This is the stiff core of a prosthetic finger's first segment, between knuckle and middle joint. 200 a year.
- Datum: the knuckle axis, along x. z runs along the finger, and the palm side is -y.
- Knuckle shaft: 2.97 mm, gripped by this piece alone.
- Knuckle housing: 10.2 mm wide, with bush flanges out to x = ±6.0. With the finger open, its tower stands from y = 4.75 back, up to z = 9.5. Its link lugs, out to x = ±4.7 with their pin's head, come up to z = 10.7 on the palm side at full bend. The finger turns on it from -1.5 to 95 degrees.
- Two steel plates, x = ±2 to ±3, y = -1.8 to 4.75 (4.3 at their ends, z = 17.5), bring in up to 2.9 N m. A worm wheel, 14 mm across and 4 mm wide, is fixed between them on the knuckle axis.
- Middle joint: parallel axis at y = -3, z = 38.5. Two bonded bushes of 3.94 mm, flanges 5 x 0.4 mm, carry up to 190 N together.
- The next segment's tail, 5.6 mm wide, swings 102 degrees about that joint and reaches 12.1 mm from it. Behind the joint that segment has a flat face at z = 37.2, which must come to rest on this piece when the finger is pushed back.
- A link 1.5 mm thick runs lengthwise through the middle.
- A 0.7 mm sensor lead passes from the middle to one side.
- With a soft skin the finger must fit a 21.3 mm pitch.

Slots, a tunnel and two pairs of thin cheeks in one small body suit printing, and 200 a year would not repay a mould with that many slides. I print it in PETG, on its back, so that the running faces stand upright. The pivot holes are then reamed.

The body is 15.9 mm wide, which leaves room for a skin. The knuckle cheeks start at x = 6.25, clear of the bush flanges, and are 1.7 mm thick. Their 2.93 mm hole grips the shaft.

The plates lie bonded in 1.2 mm slots. At 2.9 N m their palm-side edges bear from z = 10.4 to 16.5, with about 2,900 / 13.4 = 216 N on 12 mm2, or 18 MPa.

The joint lugs are 9 mm across and 2.5 mm thick. Each takes 95 N on a bush 4 x 2.1 mm, 11 MPa; at the edge of the bore I estimate 32 MPa, close to what the print bears. The bushes are bonded, because a press fit would part the layers. A 1.9 mm slot lets the link through, and a 1.2 mm tunnel takes the 0.7 mm lead. The tunnel leaves a wall of 0.4 mm beside one plate's slot, at z = 11.5, which is about one printed line. At 1.6 mm it would leave only 0.2 mm, and glue could run through and block the tunnel.

The model, in CadQuery:

```python
"""Inner bone."""

import math
import cadquery as cq

FAR = 120
SHAFT_PRESS = 2.93
HEAD_ROOM = 0.2
WHEEL_W = 4
PLATE_T = 1
BUSH_L = 2
BUSH_FLANGE = (5.5, 0.9)
SIDE_PLAY, BUSH_PROUD = 0.1, 0.3  # side load lands on the bushes, which stand proud of the aluminium
SLOT = WHEEL_W / 2 + PLATE_T + SIDE_PLAY + BUSH_PROUD
CHEEK = SLOT - BUSH_PROUD + BUSH_L
LUG = SLOT + 0.9
TOWER_FRONT = 4.75
TOWER_TOP = 9.5
KNUCKLE_RANGE = (-1.5, 95)
INNER = 38.6
FINGER_W, FINGER_FRONT, FINGER_BACK, FINGER_R, SKIN = 18.7, -7.5, 9, 7, 1.4
ROOT_R = 7
SPINE_PROUD = 1
INNER_SPINE = 4.25
JOINT_Y = -3  # the middle joint lies toward the palm side
ROCKER = 9.1
LINK_SLOT = 0.95
TONGUE_FRONT = -1.8
TONGUE_END = 17.5
TAIL, TAIL_R, JOINT_LUG, JOINT_LUG_R, FLAP_R, JOINT_PLAY = 2.8, 3, 5.55, 4.5, 4.5, 0.25
JOINT_BUSH_SEAT = 4
JOINT_BUSH_FLANGE = (5, 0.4)
STOP_Z, STOP_GAP = -1.3, 0.5  # flat faces behind the middle joint take a push on the back-bent finger
GROUND_HEAD = (3, 0.4)
ROOT_GAP, LUG_GAP = CHEEK + BUSH_FLANGE[1] + JOINT_PLAY, LUG + GROUND_HEAD[1] + JOINT_PLAY
ROOT_GAP_END, ROOT_FLATS = 6.5, (-3.5, 5)
LEAD_TUNNEL = ((5.7, -0.2, 6), (2, -5, 17.4))  # takes the touch lead out of the gears, to the far side of the housing's cheek


def polar(radius, angle):
    return radius * math.cos(math.radians(angle)), radius * math.sin(math.radians(angle))


def both(half):
    return -half, half


def joint_at(length):
    """The middle joint's (y, z), seen from the knuckle."""
    return JOINT_Y, math.sqrt(length**2 - JOINT_Y**2)


def prism(corners, span, at=(0, 0)):
    """Extrudes an outline through corners (y, z) over a span of the x axis."""
    start, end = sorted(span)
    return cq.Workplane("YZ", origin=(start, *at)).polyline(corners).close().extrude(end - start)


def block(x, y, z):
    """A box between the bounds x, y and z."""
    (x0, x1), (y0, y1), (z0, z1) = sorted(x), sorted(y), sorted(z)
    return cq.Workplane("XY").box(x1 - x0, y1 - y0, z1 - z0, centered=False).translate((x0, y0, z0))


def rod(diameter, at, span=both(FAR)):
    """A rod along the x axis through (y, z)."""
    start, end = sorted(span)
    return cq.Workplane("YZ", origin=(start, *at)).circle(diameter / 2).extrude(end - start)


def tongue_back(z):
    """The back edge of a drive plate: it lies flat on the housing's tower when the finger is open."""
    angle = math.radians(KNUCKLE_RANGE[0])
    return TOWER_FRONT / math.cos(angle) + z * math.tan(angle)


def spine_top(length):
    return max(joint_at(length)[1] - 18.5, 15.5)


def inner_blank(length):
    """The inner segment between its two rounded ends."""
    joint, spine_end = joint_at(length), spine_top(length)
    blank = (
        block(both(FINGER_W / 2 - SKIN), (FINGER_FRONT + SKIN, FINGER_BACK - SKIN), (-ROOT_R, joint[1]))
        .edges("|Z")
        .fillet(FINGER_R - SKIN)
    )
    spine = prism(
        [
            (FINGER_FRONT + 2, 9),
            (FINGER_FRONT - SPINE_PROUD, 13),
            (FINGER_FRONT - SPINE_PROUD, spine_end),
            (FINGER_FRONT + 2, spine_end + 5),
            (0, spine_end + 5),
            (0, 9),
        ],
        both(INNER_SPINE),
    )
    below_root = (
        cq.Workplane("YZ")
        .moveTo(FINGER_BACK + 1, 0)
        .lineTo(*polar(ROOT_R, -50))
        .threePointArc(polar(ROOT_R, -120), polar(ROOT_R, 190))
        .lineTo(FINGER_FRONT - 1, 5)
        .lineTo(-FAR, 5)
        .lineTo(-FAR, -FAR)
        .lineTo(FAR, -FAR)
        .close()
        .extrude(FAR, both=True)
    )
    stop = STOP_Z - STOP_GAP
    above_joint = prism(
        [(-8, FAR), (-8, -10.4), (-0.9, -5.2), (0, stop), (FAR, stop), (FAR, FAR)], both(FAR), joint
    )
    return blank.union(spine).cut(below_root).cut(above_joint).cut(rod(2 * (FLAP_R + 0.4), joint))


def inner_reliefs(bone, length):
    """Room for the knuckle housing and for the swing of the outer segment's tail."""
    swing = ROCKER + TAIL_R + 0.3
    corner = polar(swing, -38)
    housing = prism(
        [
            (-FAR, -FAR),
            (FAR, -FAR),
            (FAR, TOWER_TOP + 0.5),
            (TOWER_FRONT - 0.4, TOWER_TOP + 0.5),
            (TOWER_FRONT - 0.4, 0),
            (-FAR, 0),
        ],
        both(CHEEK + JOINT_PLAY),
    )
    root = block(both(ROOT_GAP), both(FAR), (-FAR, ROOT_GAP_END))
    lugs = prism(
        [(-FAR, 0), (FAR, 0), (FAR, 7.4), (-1.2, 7.4), (-2.1, 11.2), (-FAR, 11.2)], both(LUG_GAP)
    )
    tail = (
        cq.Workplane("YZ", origin=(0, *joint_at(length)))
        .moveTo(-8, 0)
        .lineTo(-8, -swing)
        .lineTo(0, -swing)
        .threePointArc(polar(swing, -64), corner)
        .lineTo(FAR, corner[1])
        .lineTo(FAR, 0)
        .close()
        .extrude(TAIL + JOINT_PLAY, both=True)
    )
    return bone.cut(housing).cut(root).cut(lugs).cut(tail)


def root_flats(bone):
    """Blunts the edges of the bone's two root cheeks; the skin fills them out."""
    for y, away in zip(ROOT_FLATS, both(FAR)):
        bone = bone.cut(block(both(FAR), (y, away), (-FAR, ROOT_GAP_END)))
    return bone


def make_bone(length):
    joint, stop, slot_end = joint_at(length), STOP_Z - STOP_GAP, TONGUE_END + 0.4
    bone = inner_blank(length)
    for side in (-1, 1):
        lug_span = (side * (TAIL + JOINT_PLAY), side * JOINT_LUG)
        lug = prism(
            [(-3, -9), (FLAP_R + 1, -9), (FLAP_R + 1, stop), (JOINT_LUG_R, stop), (JOINT_LUG_R, 0), (-3, 0)],
            lug_span,
            joint,
        )
        plate_slot = prism(
            [
                (TONGUE_FRONT - 0.1, 0),
                (tongue_back(0) + 0.1, 0),
                (tongue_back(slot_end) + 0.1, slot_end),
                (TONGUE_FRONT - 0.1, slot_end),
            ],
            (side * (WHEEL_W / 2 - 0.1), side * (WHEEL_W / 2 + PLATE_T + 0.1)),
        )
        flange_seat = rod(
            JOINT_BUSH_FLANGE[0] + HEAD_ROOM, joint, (side * (JOINT_LUG - JOINT_BUSH_FLANGE[1]), side * FAR)
        )
        bone = bone.union(lug).union(rod(2 * JOINT_LUG_R, joint, lug_span)).cut(plate_slot).cut(flange_seat)
    bone = root_flats(inner_reliefs(bone, length))

    bridge, ramp = max(4 + length / 3, 15.4), length / 8 - 2.4  # the link's slot ends under the spine's bridge
    link_slot = prism(
        [(-FAR, 0), (-FAR, bridge), (-7.8, bridge), (-7, bridge + ramp), (-7, FAR), (5, FAR), (5, 0)],
        both(LINK_SLOT),
    )
    bone = bone.cut(link_slot)
    bone = bone.cut(block(both(TAIL + JOINT_PLAY), (-FAR, -6.3), (spine_top(length) + 1.6, FAR)))
    bone = bone.cut(block((0, TAIL + JOINT_PLAY), (-6.3, -3.6), (LEAD_TUNNEL[1][2] - 4, FAR)))  # way of the touch lead

    start, end = (cq.Vector(*point) for point in LEAD_TUNNEL)
    tunnel = (
        cq.Workplane(cq.Plane(origin=start, normal=end - start))
        .circle(1.2 / 2)  # any wider, and the wall to a plate's slot is too thin to print
        .extrude((end - start).Length)
    )
    return bone.cut(tunnel).cut(rod(SHAFT_PRESS, (0, 0))).cut(rod(JOINT_BUSH_SEAT, joint))


result = make_bone(INNER)
```
